This conductor joins two clamped wires to each other and to an earth plate, inside a terminal block 5.15 mm wide. We need 1,000,000 a year. Datum: middle of its underside, x along the block, z up.

- Wires of up to 2.5 mm² come from above and are pressed outward against vertical faces at x = ±19.8, between z = 3.5 and 6.5. A pull test raises that force to about 44 N.
- Each clamp spring's other leg, 2.4 mm wide, ends at z = 1.9 and pushes toward the middle. It needs a metal stop at x = ±12.6.
- Jumper pins pass through at x = -7.5 and -2.5, each in a 2.2 x 1.7 mm hole.
- The earth plate, 1.0 mm thick, comes up at x = 3.4 with a tongue 2.6 mm long, which is spread from one side after fitting.
- Room: 4.4 mm wide, 10.1 mm high. Behind the vertical faces the housing has a wall at x = ±20.8, up to z = 10.1, which can back them.
- 24 A steady, 300 A for 1 s. Indoor air.

Everything that touches this bar can be served by one bent strip: a floor, an upright at each end and a lug near each upright. I stamp it in a progressive die from 0.8 mm copper ETP, hard-rolled because of the 44 N on an upright. With a 2.5 mm² wire it acts at about z = 4.2, so a free-standing bar would carry 44 x 3.8 = 167 Nmm into its floor: about 630 MPa at the narrowest section, where even hard copper yields at some 320 MPa. But after 0.2 mm the upright leans on the housing, which takes about 13 N near its top and leaves some 50 Nmm, or 190 MPa. Hard copper stands that; soft copper wouldn't. Tin protects the contact faces.

The strip is 4.3 mm wide, nearly all the room there is. Each lug, 1.4 mm wide and 2.9 mm high, is cut from the floor and bent up, so the spring's force stays within one piece of metal. A 2.2 x 1.8 mm relief at the end of each cut leaves the narrowest section: 2.5 x 0.8 = 2.0 mm². At 300 A that is 150 A/mm², or roughly 140 K in 1 s.

Inner bend radii are 0.65 mm. The slot for the tongue is 2.7 x 1.3 mm, which leaves 0.05 mm at each end, so spreading soon fills it.

The part in OpenSCAD (millimetres):

```openscad
// Current bar. Origin: the middle of its underside.

$fn = 96;
eps = 0.01;

CORNER = 0.15;
PLAY = 0.1;
BAR_T = 0.8;
BAR_W = 4.3;
BAR_H = 9.8;
BAR_R = 0.65;  // least inner radius of the copper strip
CONTACT_X = 19.8;
LUG_X = 11.8;
LUG_W = 1.4;
LUG_H = 2.9;
RELIEF_X = 15.2;
RELIEF = [2.2, 1.8];
JUMPER_XS = [-7.5, -2.5];
JUMPER = [2.2, 1.7];
JUMPER_R = 0.4;
FOOT_T = 1;
EYE_X = 3.4;
EYE_W = 2.6;
EYE_SLOT = [EYE_W + PLAY, FOOT_T + 3 * PLAY];

root = LUG_X - BAR_R;

function arc(c, r, from, to, n = $fn / 4) =
    [for (i = [0 : n]) let (a = from + (to - from) * i / n) c + r * [cos(a), sin(a)]];

// strip that runs from start along x and bends up, with its inner face at x
module bent_strip(start, x, height, width) {
    c = [x - BAR_R, BAR_T + BAR_R];
    rotate([90, 0, 0])
        linear_extrude(width, center = true)
            polygon(concat(
                [[start, 0]],
                arc(c, BAR_R + BAR_T, -90, 0),
                [[x + BAR_T, height], [x, height]],
                arc(c, BAR_R, 0, -90),
                [[start, BAR_T]]
            ));
}

module rounded_rectangle(size, r) {
    offset(r) square(size - 2 * [r, r], center = true);
}

// cutter through the thickness of the bar
module through() {
    translate([0, 0, -eps]) linear_extrude(BAR_T + 2 * eps) children();
}

module half_bar() {
    difference() {
        bent_strip(-1, CONTACT_X, BAR_H, BAR_W);
        // the opening that the lanced lug leaves
        translate([root, -LUG_W / 2, -eps])
            cube([RELIEF_X - root, LUG_W, BAR_T + 2 * eps]);
        through() translate([RELIEF_X, 0]) rounded_rectangle(RELIEF, CORNER);
    }
    // the lug that backs the spring
    bent_strip(root - 1, LUG_X, LUG_H, LUG_W);
}

difference() {
    union() {
        half_bar();
        mirror([1, 0, 0]) half_bar();
    }
    through() {
        for (x = JUMPER_XS)
            translate([x, 0]) rounded_rectangle(JUMPER, JUMPER_R);
        translate([EYE_X, 0]) square(EYE_SLOT, center = true);
    }
}
```
